A patrol vehicle's battery sits in a floor frame close to the road. A cover is needed under that frame against stones and spray. The origin is the frame's centre, x forward.

- Frame: steel tubes 40 wide with level undersides, 650 long and 880 wide over all. Cross tubes lie at x = ±305, and lengthwise tubes at y = ±170 and ±420.
- Screws that already pass up through the frame: M8 at (±180, ±170); M6 at (±70, ±420), (±225, ±420) and (±305, ±420). The M6 ones need 1.5 of play all round.
- The battery's tray lies 40 above the frame's underside.
- Load: a 250 N push from below, anywhere.
- Water that drips into the two outer bays must run out.
- At most 8 kg. 60 a year.

Screws and tubes already lie where a cover needs support, so a flat sheet with no folds is enough. It is laser-cut from S235, 1.21 thick, and powder-coated. It covers the frame exactly, 650 × 880, and weighs 0.65 × 0.88 × 1.21 × 7.85 = 5.4 kg.

The widest open bay is 300 × 570. A push of 250 N at its middle bends it by at most 0.18 × 250 × 300² / (210,000 × 1.21³) = 11 mm, well short of the tray at 40. The formula counts bending alone; so thin a sheet also resists by stretching, and gives less.

All 16 screw holes are 9. That clears M8 and gives the M6 screws their 1.5 of play. Four drains of 12 lie at (±255, ±300), near the ends of the outer bays. The corners are rounded to 10.

The model, in CadQuery:

```python
"""Belly pan, drawn about the frame's centre, its underside at Z = 0.

FLOOR_REAR and FLOOR_FRONT are the cross tubes' x from midway between the vehicle's axles; only their distance counts here.
"""

import cadquery as cq

TUBE = 40
BELLY_T = 1.21
RAIL_Y = 170
SILL_Y = 420
FLOOR_REAR = -280
FLOOR_FRONT = 330
MOUNT_PITCH = 140
FLOOR_L = FLOOR_FRONT - FLOOR_REAR - TUBE
CORNER_PITCH = 450  # of the M6 screws at x = ±225
BATTERY_PITCH = 360

part = (
    cq.Workplane("XY")
    .box(FLOOR_L + 2 * TUBE, 2 * SILL_Y + TUBE, BELLY_T, centered=(True, True, False))
    .edges("|Z")
    .fillet(10)
)
for pitch, y, d in (
    (BATTERY_PITCH, RAIL_Y, 9),
    (MOUNT_PITCH, SILL_Y, 9),
    (CORNER_PITCH, SILL_Y, 9),
    (FLOOR_L + TUBE, SILL_Y, 9),
    (FLOOR_L - 60, 300, 12),  # the last are drains
):
    part = (
        part.faces(">Z")
        .workplane(origin=(0, 0, 0))
        .rarray(pitch, 2 * y, 2, 2)
        .hole(d)
    )

result = part
```
